Design the wheel of a 30:1 worm gearbox that gives 80 N m at 46 rpm, in oil. Its hardened steel worm has one right-hand thread of 7.89 mm lead, lies square to the wheel's axis and 50 mm from it, and is centred on the wheel's width. The thread's tip radius is 14.8 mm, its root radius 9.3 mm, its flanks lean 20 degrees, and the gap at the root is 1.8 mm. The wheel sits on a steel shaft of 46.06 js6, between a 51 mm collar and a circlip 24 mm apart; a key 8 mm wide and 20 long stands 3 mm out of the seat. The case leaves a round room of 83.4 mm at its narrowest. Yearly need: 4,000.

A hardened worm slides along the teeth all the time, so the wheel is tin bronze, CuSn12, turned from continuously cast tube.

One thread and 30:1 give 30 teeth, on a pitch radius of 30 x 7.89 / 2 pi = 37.7 mm. The tooth force is 80 / 0.0377 = 2,120 N. Straight teeth would touch the worm at points, so the rim is hollowed to a 9.8 mm radius and the teeth wrap the worm, touching along lines. The outside is 82 mm, 0.7 mm clear of the case at the closest.

The bore is 46 mm, a 0.06 mm press fit, with a coned mouth at one end. The keyway is 3.3 mm deep and leaves 8.4 mm of bronze under the teeth. With the key alone driving, its flank presses with 80 / 0.023 / (12 x 3) = 97 MPa. The bore is finished first, and the teeth are cut true to it.

CAD program (CadQuery, mm):

```python
"""Worm wheel. Throated: the teeth wrap the worm and bear on it along lines."""

from math import acos, atan, cos, degrees, hypot, pi, radians, sin, sqrt, tan
import cadquery as cq

SIDES = (-1, 1)
LEAD_IN, LEAD_ANGLE = 0.6, 30  # cone by which the shaft enters the bore
WHEEL_KEY = (8, 7, 20, 4)
KEYWAY = {8: 3.3, 6: 2.8, 5: 2.3}  # DIN 6885: depth in the hub
CENTRES = 50
MODULE, TEETH, HELIX, FACE, BACKLASH, FLANK = 2.5, 30, 5.8, 24, 0.15, 20
WHEEL_R = MODULE * TEETH / cos(radians(HELIX)) / 2
LEAD = 2 * pi * WHEEL_R / TEETH
WORM_TIP, WORM_ROOT = CENTRES - WHEEL_R + MODULE, CENTRES - WHEEL_R - 1.2 * MODULE
WORM_GAP = 1.8
WHEEL_SEAT = 46
WHEEL_D, THROAT_R, HOB_R = 82, CENTRES - WHEEL_R - MODULE, WORM_TIP + 0.2 * MODULE


def polar(radius, angle):
    return radius * cos(radians(angle)), radius * sin(radians(angle))


def lean(depth, angle):
    return depth * tan(radians(angle))


def wheel_flank(z, side):
    """One side of a tooth gap at height z, from the root outward: as far as the worm's thread and its backlash sweep as both turn."""
    root = CENTRES - sqrt(HOB_R ** 2 - z ** 2)

    def swept(radius, share):
        angle = share * acos(root / radius)
        depth = CENTRES - radius * cos(angle)
        half_thread = (LEAD - WORM_GAP + BACKLASH) / 2 - lean(hypot(depth, z) - WORM_ROOT, FLANK)
        return degrees(angle + (half_thread + side * LEAD * atan(z / depth) / (2 * pi) - radius * sin(angle)) / WHEEL_R)

    radii = [root + (WHEEL_D / 2 + 0.3 - root) * (k / 6) ** 2 for k in range(7)]
    return [polar(r, side * max(swept(r, k / 40) for k in range(-40, 41))) for r in radii]


sections = []
for z in range(-FACE // 2, FACE // 2 + 1, 2):
    first, second = (wheel_flank(z, s) for s in SIDES)
    parameters = [float(k) for k in range(len(first))]
    root_middle = (cq.Vector(*first[0]) + cq.Vector(*second[0])).normalized() * hypot(*first[0])
    section = (
        cq.Workplane("XY", origin=(0, 0, z))
        .spline(first, parameters=parameters)
        .lineTo(*second[-1])
        .spline(second[::-1], parameters=parameters)
        .threePointArc(root_middle, first[0])
        .wire()
    )
    sections.append(section.val())

gap = cq.Solid.makeLoft(sections)
gaps = [gap.rotate(cq.Vector(0, 0, 0), cq.Vector(0, 0, 1), k * 360 / TEETH) for k in range(TEETH)]

blank = (
    cq.Workplane("XY")
    .cylinder(FACE, WHEEL_D / 2)
    .faces("|Z")
    .edges()
    .chamfer(1.5)
    .cut(cq.Solid.makeTorus(CENTRES, THROAT_R))
)
wheel = cq.Workplane(obj=blank.val().cut(*gaps))

# Bore, with a lead-in at its lower mouth
bore = (
    cq.Workplane("XZ")
    .polyline([
        (0, -FACE / 2),
        (WHEEL_SEAT / 2 + LEAD_IN, -FACE / 2),
        (WHEEL_SEAT / 2, -FACE / 2 + lean(LEAD_IN, 90 - LEAD_ANGLE)),
        (WHEEL_SEAT / 2, FACE / 2),
        (0, FACE / 2),
    ])
    .close()
    .revolve(360, (0, 0, 0), (0, 1, 0))
)
keyway = cq.Workplane("XY").box(
    WHEEL_SEAT / 2 + KEYWAY[WHEEL_KEY[0]], WHEEL_KEY[0], 2 * FACE, centered=(False, True, True)
)

result = wheel.cut(bore).cut(keyway)
```
